- Holds a robot's drive wheel and gearmotor, and slides up and down on two posts.
- Datum: wheel axis at the gearbox's mounting face; x fore and aft, y up, z outward to the wheel.
- Gearbox: 68 mm square, centred at y = -13; pilot 40 mm, 3 high, on the wheel axis; M5 screws at (±24.75, -13 ±24.75).
- Axle bearings: two of 25 x 37 x 7, 8 mm apart; the axle's shoulder meets the outer one at z = 25.2.
- Posts: 12 mm, upright, at x = ±52, z = 14. Ball bushes for them: 19 mm outside, 28 long, 510 N static.
- Springs: 18 mm outside, at x = ±20, z = 14, pressing down from y = 111; 44 mm long with two 1 mm shims.
- Stops at y = 9 and 105; travel 10 mm each way. Post feet leave 76 mm between them below y = 6.
- Tyre: up to 315 N at z = 51, with 189 N sideways at y = -75; 10 N m.
- 40 a year.

Wheel, gearbox and posts must stay square to one another, so one block of 6061 holds every bore. It is milled, with the bearing, pilot and bush bores reamed or bored to H7.

The stops are 96 mm apart and the travel takes 20, which leaves a yoke 76 mm high. Two bushes per post then sit 46 mm apart. The tyre acts 37 mm outside the posts and skids 155 mm below the upper bushes, so each lower bush carries about (315 x 37 + 189 x 155)/46/2 = 445 N. Below the yoke the block narrows to 68 mm, the gearbox's width, and passes between the post feet with 4 mm each side.

At 28 mm thick there are 4.5 mm of wall beside each bush. The same thickness holds both bearings and leaves a 2.8 mm lip beyond the outer one. The bearings go in from the gearbox side, and the pilot shuts them in with 0.2 mm of float. Spring pockets 30 mm deep take the springs and their shims. The gearbox threads are blind.

The model, in CadQuery:

```python
"""Drive carrier."""

import math
import cadquery as cq

PITCH = {3: 0.5, 4: 0.7, 5: 0.8, 6: 1, 10: 1.5}
TAPPED = {3: (8, 11), 5: (14, 18), 6: (12, 16)}  # blind holes: depth of thread, depth of drill
BASE_Z = 100
WHEEL_D = 150
CARRIER_T = 28
BEARING_OD = 37
BEARING_W = 7
PILOT_D, PILOT_H, FLANGE_PCD = 40, 3, 70  # gearbox face
SPACER_L = 8
END_FLOAT = 0.2
BEARING_AT = (PILOT_H + END_FLOAT, PILOT_H + END_FLOAT + BEARING_W + SPACER_L)
LIP_D = 33.5
MOTOR_DROP = 13
GEARBOX_W = 68
TRAVEL = 10
BUFFER_T = 3
GUIDE_Y = 52
BUSH_OD = 19
STEM_W, YOKE_W, YOKE_H = GEARBOX_W, 132, 76
STEM_LOW = -MOTOR_DROP - GEARBOX_W / 2
FOOT_DROP = 19
FOOT_TOP = BASE_Z - FOOT_DROP
YOKE_Z = FOOT_TOP + BUFFER_T + TRAVEL
YOKE_TOP = YOKE_Z + YOKE_H
SPRING_Y = 20
SPRING_SEAT = 19
SPRING_POCKET = 30
REAR = (0, 1, 0)


def grid(pitch, middle=(0, 0)):
    return [(middle[0] + a * pitch[0] / 2, middle[1] + b * pitch[1] / 2) for a in (1, -1) for b in (1, -1)]


def tapped_holes(body, points, m):
    """Blind threads at their major diameter, with the tap drill running on."""
    thread, drilled = TAPPED[m]
    body = body.pushPoints(points).circle(m / 2).cutBlind(thread)
    return body.pushPoints(points).circle((m - PITCH[m]) / 2).cutBlind(drilled)


MOTOR_AXIS = (0, -MOTOR_DROP)
FLANGE_HOLES = grid((FLANGE_PCD / math.sqrt(2),) * 2, MOTOR_AXIS)
YOKE_LOW, YOKE_HIGH = YOKE_Z - WHEEL_D / 2, YOKE_TOP - WHEEL_D / 2
LEAD_IN = 0.5

carrier = (
    cq.Workplane("XY")
    .polyline([
        (-STEM_W / 2, STEM_LOW), (STEM_W / 2, STEM_LOW), (STEM_W / 2, YOKE_LOW), (YOKE_W / 2, YOKE_LOW),
        (YOKE_W / 2, YOKE_HIGH), (-YOKE_W / 2, YOKE_HIGH), (-YOKE_W / 2, YOKE_LOW), (-STEM_W / 2, YOKE_LOW),
    ])
    .close()
    .extrude(CARRIER_T)
    .edges("|Z").filter(lambda e: abs(e.Center().x) < STEM_W / 2 + 1).fillet(7)
    .edges("|Z").filter(lambda e: abs(e.Center().x) > YOKE_W / 2 - 1).fillet(2)
)

bore = (
    cq.Workplane("XZ")
    .polyline([
        (0, 0),
        (PILOT_D / 2 + LEAD_IN, 0),
        (PILOT_D / 2, LEAD_IN),
        (PILOT_D / 2, BEARING_AT[0]),  # H7 for the gearbox pilot
        (BEARING_OD / 2, BEARING_AT[0]),
        (BEARING_OD / 2, BEARING_AT[1] + BEARING_W),  # H7 for two 6805
        (LIP_D / 2, BEARING_AT[1] + BEARING_W),
        (LIP_D / 2, CARRIER_T),
        (0, CARRIER_T),
    ])
    .close()
    .revolve(360, (0, 0), (0, 1))
)
carrier = carrier.cut(bore)
carrier = tapped_holes(carrier, FLANGE_HOLES, 5)

yoke_top = cq.Workplane(cq.Plane(origin=(0, YOKE_HIGH, CARRIER_T / 2), xDir=(1, 0, 0), normal=REAR))
carrier = (
    carrier.copyWorkplane(yoke_top)
    .pushPoints([(s * GUIDE_Y, 0) for s in (1, -1)])
    .cskHole(BUSH_OD, BUSH_OD + 2 * LEAD_IN, 90, depth=YOKE_H)  # H7 for the ball bushes
    .copyWorkplane(yoke_top)
    .pushPoints([(s * SPRING_Y, 0) for s in (1, -1)])
    .hole(SPRING_SEAT, SPRING_POCKET)
)

result = carrier
```
